Each door of a two-door freezer hangs on a lower bracket and an upper hinge plate, both 5 mm thick, and each of these is held by three M6 x 12 screws in a row at 35 mm pitch, through 0.8 mm sheet into this part, which foam then buries. At the lower hinge, measured from the middle screw, there is room for 51 mm outboard, 13 mm down and 16 mm up to a heating cable, and a castor plate to which the part must be joined has its front edge 6 mm behind the sheet; at the upper hinge there is room for 52 mm forward and 23 mm outboard. A shove on the wide-open door twists the lower bracket with 65 N·m about an upright axis, and the bracket reaches 47 mm to either side of the middle screw; 6,000 parts are needed a year.

Thin sheet cannot hold a door's screws, and the foam leaves no way to reach a nut. A tapped steel bar behind the sheet solves both, and one size fits all four hinges.

It is laser-cut from mild steel S235, which welds well to the castor plate, and then zinc-plated. The thickness of 6 mm fills the gap between the sheet and that plate. It also suits the screws: 12 - 5 - 0.8 = 6.2 mm is left for thread.

If the shove's whole twist hung on the farthest screw, 82 mm from the bracket's far edge, it would pull with 65,000 / 82 = 790 N. Counting half the thread's wall, the shear is 790 / (π x 5 x 6 x 0.5) = 17 MPa, so there is ample margin for the door's weight as well.

At 100 mm long and 20 mm wide, the bar stays clear of the heating cable and the cabinet's corner, and leaves 15 mm beyond the outer threads' centres.

The part in build123d (millimetres):

```python
"""Hinge backing."""

from build123d import *

PAD_L = 100
NUT_BAR_T = 6
HINGE_PITCH = 35
ON = (Align.CENTER, Align.CENTER, Align.MIN)


def at(places, z, origin=(0, 0, 0)):
    return [Vector(x, y, z) + origin for x, y in places]


HINGE_ROW = (-HINGE_PITCH, 0, HINGE_PITCH)
length = PAD_L
width = 20
t = NUT_BAR_T
d = 6
places = [(x, 0) for x in HINGE_ROW]

with BuildPart() as part:
    Box(length, width, t, align=ON)
    with Locations(*at(places, t)):
        Hole(d / 2)

result = part.part
```
